A strut that supports a worker's arm stands on a bracket behind each hip. This part lies inside the padded belt and takes the bracket's load, so that the soft belt doesn't tip.

- The bracket is held by two M5 self-clinching standoffs, 40 mm apart on a level line, each needing a 7.1 mm hole.
- The belt is flat for 56 mm there, with the standoffs centred on it. Toward the spine it goes on in a curve of about 180 mm radius.
- The belt's stiffener is 52 mm high; stay within that.
- The strut bears down with up to 150 N, 38 mm behind this part.
- Foam and the wearer's back lie on the other side.
- It must fit both hips. 600 a year.

The load tips the bracket with 150 N × 38 mm = 5.7 Nm. Height is what resists that, so the plate is 50 mm high, nearly the whole stiffener.

I make it of 2 mm 6061 sheet. Each half of its height carries about 2.9 Nm, and on the line of the holes some 71 mm of width is left. That gives about 60 MPa, well below yield, and 2 mm is enough for the standoffs to clinch in.

Beyond the 56 mm flat, a wing bends 7° round the back and ends in a short straight, for about 86 mm in all. It spreads the load toward the spine, where a flat end would dig in. The corners have 6 mm radii for the same reason.

The outline is symmetrical about its level centre line, so the plate turned upside down fits the other hip. It is laser-cut, rolled, and drilled in a jig.

CAD program (FreeCAD, mm):

```python
"""Backing plate. It takes the bracket's tipping moment over nearly the stiffener's whole height; turned upside down, it fits the other hip.

Drawn lying down: x runs toward the spine from the flat's far end, y = 0 is the level line of the standoffs, and z points to the wearer from the middle of the sheet."""

import math
import FreeCAD as App
import Part
from FreeCAD import Vector

RIGHT, LEFT = -1, 1
SIDES = (RIGHT, LEFT)
STANDOFF_D = 7.1
BRACKET_SCREW_X = 20
BACKING_H, BACKING_R, BACKING_T, BACKING_WING = 50, 6, 2, [(7, 175, 0), 8]  # 2 mm lower than the stiffener, with a wing round the back
FOOT_FLAT = 56

STANDOFFS_X = [FOOT_FLAT / 2 + side * BRACKET_SCREW_X for side in SIDES]

(angle, radius, skew), wing = BACKING_WING
middle = radius + BACKING_T / 2


def on_bend(r, degrees):
    """A point of the bend, on the plate's lower long side."""
    a = math.radians(degrees)
    return Vector(FOOT_FLAT + r * math.sin(a), -BACKING_H / 2, middle - r * math.cos(a))


# The sheet's section along its length
inner, outer = radius, radius + BACKING_T
along = Vector(math.cos(math.radians(angle)), 0, math.sin(math.radians(angle))) * wing
outer_start = Vector(0, -BACKING_H / 2, -BACKING_T / 2)
inner_start = Vector(0, -BACKING_H / 2, BACKING_T / 2)
outer_end = on_bend(outer, angle) + along
inner_end = on_bend(inner, angle) + along

section = Part.Wire([
    Part.LineSegment(outer_start, on_bend(outer, 0)).toShape(),
    Part.Arc(on_bend(outer, 0), on_bend(outer, angle / 2), on_bend(outer, angle)).toShape(),
    Part.LineSegment(on_bend(outer, angle), outer_end).toShape(),
    Part.LineSegment(outer_end, inner_end).toShape(),
    Part.LineSegment(inner_end, on_bend(inner, angle)).toShape(),
    Part.Arc(on_bend(inner, angle), on_bend(inner, angle / 2), on_bend(inner, 0)).toShape(),
    Part.LineSegment(on_bend(inner, 0), inner_start).toShape(),
    Part.LineSegment(inner_start, outer_start).toShape(),
])
part = Part.Face(section).extrude(Vector(0, BACKING_H, 0))

# The four corners are the only edges as long as the sheet is thick
corners = [e for e in part.Edges if abs(e.Length - BACKING_T) < 1e-4]
part = part.makeFillet(BACKING_R, corners)

for x in STANDOFFS_X:
    part = part.cut(Part.makeCylinder(STANDOFF_D / 2, BACKING_T, Vector(x, 0, -BACKING_T / 2)))

result = part
Part.show(result)
```
